Ball screws drive both axes of a camera gantry. This part ties a screw's nut to the plate that it moves, and serves both axes.

- The nut has a barrel 32 mm in diameter and 35 mm long behind its flange. Four M4 screws pass the flange on a 42 mm circle, 30° above and below the horizontal.
- The nut's axis lies 22 mm above the plate.
- The plate, 15 mm thick and at least 58 mm wide across the screw, has two M5 threads 44 mm apart, 26 mm behind the flange's face.
- Peak thrust: 1,074 N either way.
- The nut must find its own line with the rails before it is fixed.
- 120 a year.

A plain block, 56 x 44 x 35 mm, milled from 6061-T6, is enough: the nut's barrel fills a 32 mm bore along its whole length, and the flange screws into the front face.

The two M5 screws run down through the full height, one each side of the bore. At 22 mm from the axis they lie midway in the 12 mm walls, with 3.25 mm of metal on either side of each hole. The flange's M4 holes end 14 mm deep, and the M5 holes begin 23 mm in, so they never meet.

Thrust is held by friction. Two M5 screws at about 6 kN each give 2 x 6,000 x 0.15 = 1,800 N, against 1,074. Thrust also tips the block over its near edge, 9 mm from the screws: 1,074 x 22 / 9 / 2 = 1,310 N a screw, well inside that preload.

The holes are 5.5 mm, so the block floats 0.25 mm each way on the plate until it is tightened. In height it can't float: any error there is taken up with shim foil, under the block if it sits low, or under the screw's bearing supports if it sits high.

The model, in CadQuery:

```python
"""Nut housing. The nut's axis is z, and its flange bears on z = 0; y points up, and the plate's top lies at y = -22."""

import math
import cadquery as cq

NUT_D, NUT_L, NUT_FLANGE, NUT_PCD = 32, 45, 10, 42
NUT_HOLES = [(NUT_PCD / 2 * math.cos(math.radians(a)), NUT_PCD / 2 * math.sin(math.radians(a))) for a in (30, 150, 210, 330)]
HOUSING_W, HOUSING_H, HOUSING_SCREW, HOUSING_SCREW_S = 56, 44, 22, 26
PITCH = {3: 0.5, 4: 0.7, 5: 0.8, 6: 1, 8: 1.25, 10: 1.5, 16: 2}
TAP_DRILL = {3: 2.5, 4: 3.3, 5: 4.2, 6: 5, 8: 6.8, 10: 8.5, 16: 14}
TAP_DEPTH = {3: 8, 4: 12, 5: 12, 6: 14, 8: 18}
CLEAR = {3: 3.4, 4: 4.5, 5: 5.5, 6: 6.6, 8: 9, 10: 11}
LEAD_IN = 0.5

# Fitted bore with a lead-in
housing = (
    cq.Workplane("XY")
    .box(HOUSING_W, HOUSING_H, NUT_L - NUT_FLANGE, centered=(True, True, False))
    .faces("<Z").workplane()
    .hole(NUT_D)
    .faces("<Z").edges("%CIRCLE")
    .chamfer(LEAD_IN)
)

# Blind tapped holes, drilled three pitches deeper than their thread
housing = (
    housing.faces("<Z").workplane(origin=(0, 0, 0))
    .pushPoints(NUT_HOLES)
    .hole(4, TAP_DEPTH[4])
    .pushPoints(NUT_HOLES)
    .hole(TAP_DRILL[4], TAP_DEPTH[4] + 3 * PITCH[4])
)

housing = (
    housing.faces(">Y").workplane(origin=(0, 0, HOUSING_SCREW_S))
    .pushPoints([(x, 0) for x in (-HOUSING_SCREW, HOUSING_SCREW)])
    .hole(CLEAR[5], HOUSING_H)
)

result = housing
```
